In a bump at walking pace this guard must keep a wall off one propeller of a toy quadcopter: 11 N on the rim must not push it into the blades. Datum is the rotor axis on the hull's mounting ledge, with x outward along the arm. The propeller has a 69.6 mm radius; its tips sweep 26 to 29 mm up, and nearer the hub the blades hang to 21 mm. The ledge starts at x = −1 mm against a wall 4.4 mm high, which has two openings 2.8 mm wide and 3.5 mm high, 8 mm to each side. A boss 11.4 mm wide runs out from that wall to a round end at x = 9.2 mm. A 1.4 mm screw goes down at x = 13.4 mm. Only the outer quarter, 45° to each side of x, needs cover. Users replace guards themselves, and we need 400,000 a year with as little weight as possible.

A guard should give and spring back, so it is moulded in polypropylene. The rim is a quarter circle of 91.5 mm radius, 4.8 mm wide, centred 4.5 mm inboard of the rotor. Seen from above, that leaves 12.6 mm to the tips at the closest place. Whether the rim's softest point holds 11 N is to be tested.

Three spokes carry it. Under the blades they run level, with their tops 6.4 mm above the ledge. Near the tips they curve up, and beyond them they climb at 52° to a rim between 22 and 29 mm up, level with the blades. Each spoke is a T: a strip 4 mm wide and 0.75 mm thick over a thin rib, which is far stiffer than a flat strip of the same weight. It is 6.4 mm deep in all where it runs level, and tapers on the climb to 2.4 mm at the rim.

The root is a horseshoe with a 12.4 mm mouth that slides round the boss, cored out from below. Two toes, 2.2 mm wide, enter the wall's openings and stop the root from lifting, so one screw is enough and a guard is quickly changed.

CAD program (CadQuery, mm):

```python
"""Guard. The origin is the rim's centre at the height of the ledge, 4.5 mm inboard of the rotor axis; x runs outward and z up.

LEDGE_FROM, POD_BOSS_AT, GUARD_SCREW_AT and GUARD_CENTRE are measured along the arm from the craft's centre, which has the rotor axis at 116.5.
"""

import math
import cadquery as cq

WALL = 0.9
DRAFT, LEAST_DRAFT = 1, 0.6
LEDGE_FROM = 115.5
POD_BOSS_AT = 120
CLEAR_D = 1.7
WELL_D = 3.1
GUARD_SCREW_AT = 129.9
GUARD_CENTRE, GUARD_R, GUARD_RIM, GUARD_SPOKE, GUARD_CORNER, GUARD_BLEND = 112, 91.5, 4.8, 4, 9, 5
GUARD_ROOT_D, GUARD_ROOT_BORE, GUARD_BOSS_D = 23.6, 12.4, 6
GUARD_DEPTH, GUARD_PLATE, GUARD_RIB, GUARD_SEAT, GUARD_HEEL_SLOPE = 6.4, 0.75, 0.85, 2.2, 32
GUARD_CLIMB, GUARD_KEEL = (73.8, 25, 52), (75.5, 27, 58.5)  # knee, its radius and the slope beyond it, of the upper face and of the ribs' lower edge
TOE_ACROSS, TOE_WIDTH, TOE_LENGTH, TOE_HEIGHT = 8, 2.2, 2.3, 3.35  # two toes reach into the openings in the ledge's wall
GUARD_HEEL = LEDGE_FROM + 0.7 - GUARD_CENTRE


def below(z):
    """A workplane at height z for features that narrow downward. Its y is the piece's -y."""
    return cq.Workplane(cq.Plane((0, 0, z), (1, 0, 0), (0, 0, -1)))


def guard_face(depth):
    """Level, knee, bend and slope of the face that lies so deep under the guard's upper one."""
    knee, bend, slope = GUARD_CLIMB
    return GUARD_DEPTH - depth, knee + depth * math.tan(math.radians(slope / 2)), bend + depth, slope


def guard_bowl(top, bottom, reach=GUARD_R + 0.5):
    """The bowl between two such faces."""
    lines = []
    for level, knee, bend, slope in (top, bottom):
        angle = math.radians(slope)
        tangent = bend * math.tan(angle / 2)
        lines.append([
            (0, level),
            (knee - tangent, level),
            (knee + tangent * math.cos(angle), level + tangent * math.sin(angle)),
            (reach, level + (reach - knee) * math.tan(angle)),
        ])
    upper, lower = lines
    return (
        cq.Workplane("XZ")
        .moveTo(*upper[0])
        .lineTo(*upper[1])
        .tangentArcPoint(upper[2], relative=False)
        .lineTo(*upper[3])
        .lineTo(*lower[3])
        .lineTo(*lower[2])
        .tangentArcPoint(lower[1], relative=False)
        .lineTo(*lower[0])
        .close()
        .revolve(360, (0, 0), (0, 1))
        .rotate((0, 0, 0), (0, 0, 1), 180)
    )


def guard_sector(side, spoke, rim):
    """With side 1 the outline of a rim and spokes of these widths, with -1 the window between them on the +y side."""
    radius = GUARD_R - GUARD_RIM / 2 + side * rim / 2
    apex = -side * spoke / math.sqrt(2)
    y = (math.sqrt(2 * radius**2 - apex**2) - apex) / 2
    if side > 0:
        sector = cq.Workplane().moveTo(apex, 0).lineTo(apex + y, -y).threePointArc((radius, 0), (apex + y, y))
    else:
        start = math.asin(spoke / 2 / radius)
        middle = (start + math.atan2(y, apex + y)) / 2
        sector = (
            cq.Workplane()
            .moveTo(apex + spoke / 2, spoke / 2)
            .lineTo(radius * math.cos(start), spoke / 2)
            .threePointArc((radius * math.cos(middle), radius * math.sin(middle)), (apex + y, y))
        )
    outline = sector.close().val()
    outline = outline.fillet2D(
        GUARD_CORNER - GUARD_SPOKE / 2 + side * spoke / 2,
        [v for v in outline.Vertices() if abs(v.Y) > 50],
    )
    if side < 0:
        outline = outline.fillet2D(
            GUARD_BLEND + (GUARD_SPOKE - spoke) / 2,
            [v for v in outline.Vertices() if v.X > 80 and abs(v.Y) < 5],
        )
    return outline


def guard_frame(spoke, rim, draft=0, height=32):
    """Rim and three spokes as upright walls, of these widths at the ledge; the rim has twice the spokes' draft."""
    grown = 2 * height * math.tan(math.radians(draft))
    solids = []
    for side in (1, -1):
        low = guard_sector(side, spoke, rim)
        if draft:
            high = guard_sector(side, spoke + grown, rim + 2 * grown).translate(cq.Vector(0, 0, height))
            solid = cq.Solid.makeLoft([low, high], True)
        else:
            solid = cq.Solid.extrudeLinear(low, [], cq.Vector(0, 0, height))
        solids.append(cq.Workplane(obj=solid))
    outer, window = solids
    root = cq.Workplane(origin=(POD_BOSS_AT - GUARD_CENTRE, 0, 0)).cylinder(3 * height, GUARD_ROOT_D / 2 - GUARD_PLATE / 2)
    return outer.cut(window).cut(window.mirror("XZ")).cut(root)


def horseshoe(wall=0):
    """The guard's root round the hull's boss; with wall, the room inside it."""
    centre = POD_BOSS_AT - GUARD_CENTRE
    return (
        cq.Sketch()
        .push([(centre, 0)])
        .circle(GUARD_ROOT_D / 2 - wall)
        .circle(GUARD_ROOT_BORE / 2 + wall, mode="s")
        .push([(centre - 10, 0)])
        .rect(20, GUARD_ROOT_BORE + 2 * wall, mode="s")
        .push([(GUARD_HEEL + wall - 10, 0)])
        .rect(20, 40, mode="s")
        .reset()
        .clean()
    )


def over_heel(depth=0):
    """What lies over the toes and over the slope down to them, from so deep under these."""
    run = 2 * GUARD_DEPTH / math.tan(math.radians(GUARD_HEEL_SLOPE))
    return (
        cq.Workplane("XZ", origin=(GUARD_HEEL, 0, TOE_HEIGHT - depth))
        .polyline([(-30, 0), (0, 0), (run, 2 * GUARD_DEPTH), (-30, 2 * GUARD_DEPTH)])
        .close()
        .extrude(60, both=True)
    )


screw = GUARD_SCREW_AT - GUARD_CENTRE

# the root is cored out from below, between the spokes' ribs
room = (
    horseshoe(GUARD_RIB)
    .rect(2 * GUARD_ROOT_D, GUARD_RIB + 0.2, angle=-45, mode="s")
    .rect(2 * GUARD_ROOT_D, GUARD_RIB + 0.2, angle=45, mode="s")
    .push([(screw, 0)])
    .rect(GUARD_ROOT_BORE, WELL_D + 2 * WALL, mode="s")
    .reset()
    .clean()
)
hollow = (
    cq.Workplane()
    .placeSketch(room)
    .extrude(GUARD_DEPTH - WALL, taper=LEAST_DRAFT)
    .cut(over_heel(WALL + 0.1))
)

plate = guard_frame(GUARD_SPOKE, GUARD_RIM).intersect(guard_bowl(guard_face(0), guard_face(GUARD_PLATE)))
ribs = guard_frame(GUARD_RIB, 0, LEAST_DRAFT).intersect(guard_bowl(guard_face(GUARD_PLATE / 2), (0, *GUARD_KEEL)))
root = (
    below(GUARD_DEPTH)
    .placeSketch(horseshoe().push([(screw, 0)]).circle(GUARD_BOSS_D / 2).reset().clean())
    .extrude(GUARD_DEPTH, taper=DRAFT)
)
guard = plate.union(ribs).union(root).cut(hollow).cut(over_heel())

for side in (1, -1):  # toes
    guard = guard.union(
        cq.Workplane("XZ", origin=(GUARD_HEEL, side * TOE_ACROSS, 0))
        .polyline([(-TOE_LENGTH, 0), (0.4, 0), (0.4, TOE_HEIGHT), (0.8 - TOE_LENGTH, TOE_HEIGHT), (-TOE_LENGTH, TOE_HEIGHT - 0.2)])
        .close()
        .extrude(TOE_WIDTH / 2, both=True)
    )

well = below(GUARD_DEPTH).center(screw, 0).circle(WELL_D / 2 + 0.05).extrude(GUARD_DEPTH - GUARD_SEAT, taper=LEAST_DRAFT)
clearance = cq.Workplane(origin=(screw, 0, 0)).circle(CLEAR_D / 2).extrude(GUARD_SEAT)

result = guard.cut(well).cut(clearance)
```
